Please design the screw that holds an air cylinder's end cap to its barrel. The customer's M8 mounting bolt has to go in on the same axis, from outside, so the screw must also give that bolt its thread.

Take the screw's seat in the cap as datum. Below it are 5 mm of cap with a 9 mm hole, then the aluminium barrel, tapped M8 x 1.25 for 20 mm. Above it is a round recess, 13.95 mm wide at the seat and 15 mm at the mounting face, 24 mm up. Nothing may stand proud of that face, and the customer's bolt reaches 16 mm below it.

The seat is cast aluminium that yields at about 160 MPa. Air pulls on each screw with 935 N, and the joint must never open. The cylinder works indoors. We use 80,000 a year.

The head becomes a threaded sleeve: 13.6 mm across and 23.8 mm long, so it fills the recess and stays 0.2 mm below the face. At 80,000 a year it is cold-headed in 23MnB4 and its shank thread is rolled. The inner thread is drilled and tapped, then the screw is hardened to class 8.8 and zinc plated.

The socket is 8.1 mm across flats and 4 mm deep. An M8 bolt passes through it, which it could not do with the usual 6 mm socket. Behind it the M8 thread runs to 18 mm from the head's end, and 3.8 mm of solid metal remains under the drilled hole.

The 22 mm shank puts 17 mm into the barrel, 2.1 diameters in soft aluminium. At 12 N m the screw clamps with about 8.3 kN, nine times the air's pull. On 73 mm² of seat that is 113 MPa. The 0.4 mm radius under the head clears the 9 mm hole.

The model, in FreeCAD:

```python
"""Cap screw."""

import math

import FreeCAD as App
import Part
from FreeCAD import Vector

COUNTERBORE_DEPTH = 24
HEAD_D, HEAD_CHAMFER, HEAD_SINK = 13.6, 0.4, 0.2
SOCKET_AF = 8.1  # for an 8 key instead of a 6, so that the M8 bolts pass
HEAD_L = COUNTERBORE_DEPTH - HEAD_SINK
SCREW_M = 8
SCREW_CORE = 6.8
SHANK_L = 22
SHANK_CHAMFER = 0.8
SOCKET_DEPTH, MOUNT_DEPTH, MOUNT_DRILL_DEPTH, HEAD_FILLET, HEAD_BREAK = 4, 18, 20, 0.4, 0.2


def circles_at(shape, z):
    """The circular edges of a shape at height z."""
    return [e for e in shape.Edges
            if isinstance(e.Curve, Part.Circle) and abs(e.CenterOfMass.z - z) < 1e-4]


head = Part.makeCylinder(HEAD_D / 2, HEAD_L)
head = head.makeChamfer(HEAD_CHAMFER, circles_at(head, HEAD_L))
head = head.makeChamfer(HEAD_BREAK, circles_at(head, 0))

shank = Part.makeCylinder(SCREW_M / 2, SHANK_L, Vector(0, 0, -SHANK_L))
shank = shank.makeChamfer(SHANK_CHAMFER, circles_at(shank, -SHANK_L))

screw = head.fuse(shank).removeSplitter()
neck = [e for e in circles_at(screw, 0) if abs(e.Curve.Radius - SCREW_M / 2) < 1e-4]
screw = screw.makeFillet(HEAD_FILLET, neck)

# Hexagon socket
corner_r = SOCKET_AF / 2 / math.cos(math.pi / 6)
corners = [Vector(corner_r * math.cos(i * math.pi / 3), corner_r * math.sin(i * math.pi / 3), HEAD_L)
           for i in range(6)]
hexagon = Part.Face(Part.makePolygon(corners + corners[:1]))
socket = hexagon.extrude(Vector(0, 0, -SOCKET_DEPTH))

# Mounting hole: the M8 thread, drawn plain at its major diameter, then the core drill
mount = Part.makeCylinder(SCREW_M / 2, MOUNT_DEPTH, Vector(0, 0, HEAD_L - MOUNT_DEPTH))
drill = Part.makeCylinder(SCREW_CORE / 2, MOUNT_DRILL_DEPTH, Vector(0, 0, HEAD_L - MOUNT_DRILL_DEPTH))

result = screw.cut(socket).cut(mount).cut(drill).removeSplitter()
Part.show(result)
```
